The chassis is the floor and lower body of a flooded, tracked pool cleaner; x is across, y along travel, z up from a plane 4.5 mm above the pool floor. It carries a sealed motor unit at x ±144, y ±24, z 85.6, two filter cartridges (foot 270 × 51 mm at z 23, y ±86, end keys 9.2 and 17.2 mm wide) that draw water through 139 × 27 mm sockets at x −52 front and +52 rear, and eight roller-holder screws at x ±173, y ±90 and ±109, z 40.5. Guards 2.5 mm thick land at z 85, the top frame's sills on them at z 87.5 and its side walls on the tub's at z 78, with screws at x 0 and ±100, y ±130, bringing a 200 N lift; tracks run at x 169.5 to 190.5 each side, round two 44 mm foam blocks and, at the right, a 50 mm round weight; side plates hook on below, two 68 mm umbrella valves let water out in air, and 20,000 are needed a year.

Nearly every neighbour needs its own post or seat, so one ABS moulding carries them all. It is a tub of 325 × 239 mm with 2.5 mm floor and walls; side slides form the track bays.

Flanges at the front and rear take the six screws, 33 N each on average in a 200 N lift. Four 5 mm dowels locate guards and frame, so the screw holes can be loose at 4.4 mm.

The motor unit stands on four pillars, cored from below to keep their walls thin, with 8 mm spigots to place it. Each intake rises 10 mm above the floor as a tapered nozzle, which the cartridge's foot drops over. Flared forks lead the cartridge down, and their notches, 9.8 and 17.8 mm wide, refuse it the wrong way round.

Six 15 mm holes above each umbrella valve drain the tub. Ribs 7 mm high stiffen the floor, and the round weight sits in a cup.

The model, in build123d:

```python
"""Chassis. The tub with its intakes, drains and track shelves."""

import math
from build123d import *

WALL = 2.5
DRAFT = 0.7  # degrees
SLOPE = math.tan(math.radians(DRAFT))
SHUT_OFF = 4  # degrees, on edges where the halves of a mould shut on each other
COVE, ROOT = WALL / 2, 0.8  # radii of inside corners: between walls, and at the roots of ribs and bosses
BIG_SCREW = 4.2
SMALL_SCREW = 3.5
PILOT, CLEAR, BOSS = 0.8, 1.1, 2.2  # holes and bosses, in screw diameters
ROLLER_Z = 40.5
HOLDER_FOOT = 173
HOLDER_POSTS = (90, 109)
TRACK_X = 169.5
TRACK_W = 21
BLOCK_Y = 56
BLOCK_SIZE = 44
BLOCK_PEG_D = 18
WALL_X, TUB_Y, FLOOR_Z, SPLIT_Z, SHELF_X = 162.5, 119.5, 16.5, 78, 190.5
RUNNER_H, PIP_D = 2.7, 7
FLANGE_Z, FLANGE_Y, FLANGE_X = 85, 137, 149
SILL_SCREW_X, SILL_SCREW_Y = (-100, 0, 100), 130
DOWEL_X, DOWEL_D, DOWEL_TOP = 60, 5, 92  # locate the guards and the top frame on the chassis, each by one round hole and one slot
SLOT_PLAY = 1.2
SILL_HOLE = 4.4
FILTER_Y, FILTER_Z = 86, 23
FORK_HALF, FORK_Z, FORK_TOP, FORK_FLARE, FORK_RAMP = 21, 45, 60, 9, 11  # lead a cartridge to its seat
INTAKE_X = -52
DECK_L = 144
DECK_W = 32
NOZZLE_Z = 29
DRAIN_X = 85
DRAIN_Y = 76
DRAIN_STEM = 5
PILLAR_X, PILLAR_Y, SPIGOT_D, SPIGOT_H = 144, 24, 8, 2
WEIGHT_D = 50
WEIGHT_Z = 48.5
WEIGHT_X = 163
CUP_X = 176
FLOOR_RIB_X, FLOOR_RIB_Y, FLOOR_RIB_T, FLOOR_RIB_H = (-100, -35, 35, 100), 46, 1.8, 7
SILL = [(115.5, 87.5), (151.8, 87.5), (152, 91), (133, 102), (115.3, 102.2)]
PLATE_SLOTS, PLATE_SLOT_W = (-104, -35, 35, 104), 14
BOX_Z = 92
COVER_T = 4
GROOVE_H = 2.4
FILTER_X = 135
FILTER_KEYS = [(-1, 4.6), (1, 8.6)]  # the end, and half the width of its key
ADD = Mode.ADD
CUT = Mode.SUBTRACT
XY, YZ, XZ = Plane.XY, Plane.YZ, Plane.XZ  # XZ looks toward -y


def mirrored(half):
    """A closed outline from its right half, listed from the bottom up; a corner is (u, v) or (u, v, radius)."""
    return [*half, *[(-p[0], *p[1:]) for p in reversed(half) if p[0]]]


def rect(u0, u1, v0, v1, r=0):
    return [(u0, v0, r), (u1, v0, r), (u1, v1, r), (u0, v1, r)]


def pad(u, v, w, h, r=0):
    return rect(u - w / 2, u + w / 2, v - h / 2, v + h / 2, r)


def disc(d, u=0, v=0):
    return [(u, v, d / 2)]


def slot(u, v, d, along=0, across=0):
    """A round hole of d, drawn out by so much along u or across it."""
    return pad(u, v, d + along, d + across, d / 2 - 0.1)


def polar(r, degrees):
    return r * math.cos(math.radians(degrees)), r * math.sin(math.radians(degrees))


def outline(corners, inset=0):
    """The face within these corners, rounded by their radii and set in by inset."""
    if len(corners) == 1:
        u, v, r = corners[0]
        return Face(Wire.make_circle(r - inset, Plane((u, v, 0))))
    points = [Vector(p[0], p[1]) for p in corners]
    if sum(a.cross(b).Z for a, b in zip(points, points[1:] + points[:1])) < 0:
        return outline(corners[::-1], inset)
    ends, arcs = [], []
    for k, (p, corner) in enumerate(zip(points, corners)):
        before, after = (p - points[k - 1]).normalized(), (points[(k + 1) % len(points)] - p).normalized()
        turn = math.atan2(before.cross(after).Z, before.dot(after))
        inward = Vector(0, 0, 1).cross(before + after).normalized()
        p += inward * (inset / math.cos(turn / 2))
        if len(corner) > 2 and corner[2]:
            r = math.copysign(max(corner[2] - math.copysign(1, turn) * inset, 0.3), turn)
            reach = r * math.tan(turn / 2)
            ends.append((p - before * reach, p + after * reach))
            arcs.append([Edge.make_three_point_arc(ends[-1][0], p + inward * (r / math.cos(turn / 2) - r), ends[-1][1])])
        else:
            ends.append((p, p))
            arcs.append([])
    return Face(Wire([e for k, arc in enumerate(arcs) for e in (Edge.make_line(ends[k - 1][1], ends[k][0]), *arc)]))


def lofted(plane, levels, ruled=True):
    """A solid through levels of (height over the plane, corners, inset)."""
    return Solid.make_loft([(plane.offset(h) * outline(corners, inset)).outer_wire() for h, corners, inset in levels], ruled)


def prism(plane, corners, start, end, inset=0, draft=DRAFT):
    """An outline drawn out from start to end, narrowing by the draft as it goes."""
    if not draft:
        return Solid.extrude(plane.offset(start) * outline(corners, inset), plane.z_dir * (end - start))
    return lofted(plane, [(start, corners, inset), (end, corners, inset + abs(end - start) * math.tan(math.radians(draft)))])


def drafted(plane, outlines, start, end, mode=ADD, inset=0, draft=DRAFT):
    """Feature: walls, ribs, bosses or pockets with draft, widest at start."""
    add([prism(plane, corners, start, end, inset, draft) for corners in outlines], mode=mode)


def straight(plane, outlines, start, end, mode=ADD, inset=0):
    """Feature: the same without draft."""
    drafted(plane, outlines, start, end, mode, inset, 0)


def inside_corners(builder, select=Select.LAST):
    """The sharp inside corners that the last feature left."""
    sides, found = {}, ShapeList()
    for face in builder.faces():
        for edge in face.edges():
            sides.setdefault(edge, []).append((face, edge))
    for edge in builder.edges(select):
        (face, border), (other, _) = sides[edge][0], sides[edge][-1]
        at = border.position_at(0.5)
        if face.normal_at(at).cross(other.normal_at(at)).dot(border.tangent_at(0.5)) < -0.5:
            found.append(edge)
    return found


def both_sides(shape):
    return [shape, shape.mirror(YZ)]


def both_ends(shape):
    return [shape, shape.rotate(Axis.Z, 180)]


def nozzle(inset=0, bottom=FLOOR_Z + WALL):
    """The front intake, which the foot of a cartridge fits over."""
    return prism(XY, pad(INTAKE_X, -FILTER_Y, DECK_L - 2 * WALL + 0.4, DECK_W - 2 * WALL + 0.4, 2.4), bottom, NOZZLE_Z, inset, 2)


PILLARS = [(sx * PILLAR_X, sy * PILLAR_Y) for sx in (-1, 1) for sy in (-1, 1)]
PILLAR_TOP = BOX_Z - GROOVE_H - COVER_T


def floor_ribs():
    return [pad(0, y, 2 * WALL_X - 4, FLOOR_RIB_T) for y in (-FLOOR_RIB_Y, 0, FLOOR_RIB_Y)] + [pad(x, 0, FLOOR_RIB_T, 2 * FLOOR_RIB_Y) for x in FLOOR_RIB_X]


def flange_room():
    """All that lies between the leaning ends of the chassis' flanges."""
    return prism(XY, pad(0, 0, 2 * FLANGE_X, 4 * FLANGE_Y), SPLIT_Z, DOWEL_TOP + 2, draft=SHUT_OFF)


tub, floor = rect(-WALL_X, WALL_X, -TUB_Y, TUB_Y, 5), FLOOR_Z + WALL
with BuildPart() as chassis:
    drafted(XY, [tub], SPLIT_Z, FLOOR_Z)
    drafted(XY, [tub], SPLIT_Z, floor, CUT, inset=WALL)
    fillet(inside_corners(chassis), COVE)
    # flanges under the sills
    rim = [(TUB_Y - WALL, SPLIT_Z), (TUB_Y, SPLIT_Z), (TUB_Y + 0.1, FLANGE_Z - WALL, COVE), (FLANGE_Y, FLANGE_Z - WALL), (FLANGE_Y, FLANGE_Z), (TUB_Y - WALL + 0.1, FLANGE_Z)]
    add(both_ends(prism(YZ, rim, -WALL_X, WALL_X, draft=0) & flange_room()))
    # shelves that back the tracks, with tongues for the side plates
    shelf = [rect(160, SHELF_X, -114, 114, 3), *[rect(SHELF_X - 1, 195, y - PLATE_SLOT_W / 2 + 0.4, y + PLATE_SLOT_W / 2 - 0.4) for y in PLATE_SLOTS]]
    face = WALL_X - (SPLIT_Z - floor) * SLOPE
    taper = prism(XZ, [(160, FLOOR_Z), (195, FLOOR_Z), (195, floor - 35 * SLOPE), (face, floor, COVE), (face, floor + 2), (160, floor + 2)], -TUB_Y, TUB_Y, draft=0)
    add([s for corners in shelf for s in both_sides(prism(XY, corners, FLOOR_Z, floor + 2, draft=0) & taper)])
    add([s for x in (TRACK_X + 4, TRACK_X + TRACK_W - 4) for s in both_sides(prism(XY, pad(x, 0, 2, 224, 0.8), FLOOR_Z, FLOOR_Z - RUNNER_H, draft=3))])
    fillet(inside_corners(chassis), ROOT)
    drafted(XY, [disc(PIP_D)], FLOOR_Z, FLOOR_Z - RUNNER_H, draft=3)  # takes the sprue
    # bosses of the roller holders, pegs of the buoyancy blocks and cup of the trim weight
    places, pegs = [(s * y, ROLLER_Z) for s in (-1, 1) for y in HOLDER_POSTS], [(y, floor + BLOCK_SIZE / 2) for y in (-BLOCK_Y, BLOCK_Y)]
    posts = [prism(YZ, disc(BOSS * SMALL_SCREW, *p), HOLDER_FOOT, 160.5, draft=-DRAFT) for p in places] + [prism(YZ, disc(BLOCK_PEG_D, *p), 160.5, CUP_X) for p in pegs]
    add([s for post in posts for s in both_sides(post)] + [prism(YZ, disc(WEIGHT_D + 4.6, 0, WEIGHT_Z), 161.5, CUP_X)])
    fillet(inside_corners(chassis), COVE)
    add([s for p in pegs for s in both_sides(prism(YZ, disc(BLOCK_PEG_D - 4, *p), CUP_X, 162.2))], mode=CUT)
    fillet(inside_corners(chassis), COVE)
    add([s for p in places for s in both_sides(prism(YZ, disc(PILOT * SMALL_SCREW, *p), HOLDER_FOOT, 161.4, draft=0.5))], mode=CUT)
    seat = disc(WEIGHT_D + 0.2, 0, WEIGHT_Z)
    add(lofted(YZ, [(WEIGHT_X - ROOT, seat, 0), (CUP_X - 0.6, seat, -0.12), (CUP_X, seat, -0.7)]), mode=CUT)
    fillet(inside_corners(chassis), ROOT)
    drafted(YZ, [disc(WEIGHT_D / 2, 0, WEIGHT_Z)], WEIGHT_X - ROOT, WEIGHT_X, draft=30)  # holds the weight's edge off the radius
    # intakes, and pillars of the motor unit
    add(both_ends(nozzle()) + [prism(XY, disc(14, *p), PILLAR_TOP, floor, draft=-2) for p in PILLARS])
    fillet(inside_corners(chassis), COVE)
    add(both_ends(nozzle(1.9, FLOOR_Z)), mode=CUT)
    drafted(XY, [disc(9.5, *p) for p in PILLARS], PILLAR_TOP - WALL, FLOOR_Z, CUT, draft=-2)
    drafted(XY, [disc(SPIGOT_D, *p) for p in PILLARS], PILLAR_TOP, PILLAR_TOP + SPIGOT_H, draft=5)
    straight(XY, [disc(CLEAR * BIG_SCREW, *p) for p in PILLARS], PILLAR_TOP - WALL, PILLAR_TOP + SPIGOT_H, CUT)
    # ribs of the floor, ribs that carry the cartridges, and forks for their keyed ends
    ribs = [prism(XY, rib, floor, floor + FLOOR_RIB_H) for rib in floor_ribs()]
    ribs += [s for x in (-FILTER_X + 5, 35, FILTER_X - 5) for s in both_ends(prism(XY, pad(x, -FILTER_Y, 2, 46), floor, FILTER_Z))]
    add(ribs)
    fillet(inside_corners(chassis), ROOT)
    forks = []
    for side, half in FILTER_KEYS:
        fork = prism(XY, pad(side * (FILTER_X + 4), 0, 2.4, 2 * FORK_HALF + 1), floor, FORK_TOP, draft=0.5)
        notch = mirrored([(half + 0.3, FILTER_Z + 10, COVE), (half + 0.5, FORK_Z), (half + FORK_FLARE, FORK_TOP)])
        ramp = [(FILTER_X + 0.2, floor), (WALL_X, floor), (WALL_X, SPLIT_Z), (FILTER_X + FORK_RAMP, SPLIT_Z), (FILTER_X + 0.6, FORK_TOP + 2)]
        rails = [prism(XY, rect(side * FILTER_X, side * (WALL_X - 1.5), y - 1.2, y + 1.2), floor, SPLIT_Z - 1, draft=0.5) & prism(XZ, [(side * x, z) for x, z in ramp], -30, 30, draft=0)
                 for y in (-FORK_HALF, FORK_HALF)]
        forks += [s for rib in (fork - prism(YZ, notch, -WALL_X, WALL_X, draft=0), *rails) for s in both_ends(rib.translate((0, -FILTER_Y, 0)))]
    add(forks)
    fillet(inside_corners(chassis).filter_by(lambda edge: edge.center().Z < FORK_TOP - 1), ROOT)
    # drains
    for s in (-1, 1):
        holes = [disc(15, s * DRAIN_X + u, -s * DRAIN_Y + v) for u, v in (polar(19, 60 * k) for k in range(6))]
        straight(XY, [*holes, disc(DRAIN_STEM, s * DRAIN_X, -s * DRAIN_Y)], FLOOR_Z, floor, CUT)
    # rim
    straight(XY, [rect(-170, 170, -4, 4)], SPLIT_Z - 0.5, SPLIT_Z, CUT)  # clears the gates of the top frame
    for start, low, high in ((FLANGE_X - 1, SPLIT_Z - 0.5, FLANGE_Z - 0.1), (FLANGE_X + 0.2, FLANGE_Z - 0.5, SILL[0][1] - 0.2)):  # close the corners
        straight(XY, [rect(s * start, s * (WALL_X - WALL - 0.3), t * (TUB_Y - WALL + 0.2), t * (TUB_Y - 0.6)) for s in (-1, 1) for t in (-1, 1)], low, high)
    straight(XY, [hole for x in SILL_SCREW_X for hole in (disc(SILL_HOLE, x, -SILL_SCREW_Y), slot(x, SILL_SCREW_Y, SILL_HOLE, across=SLOT_PLAY))], SPLIT_Z, FLANGE_Z, CUT)
    dowels = [disc(DOWEL_D, x, y) for x in (-DOWEL_X, DOWEL_X) for y in (-SILL_SCREW_Y, SILL_SCREW_Y)]
    add([lofted(XY, [(FLANGE_Z, dowel, 0), (DOWEL_TOP - 1, dowel, 0.06), (DOWEL_TOP, dowel, 0.7)]) for dowel in dowels])

result = chassis.part
```
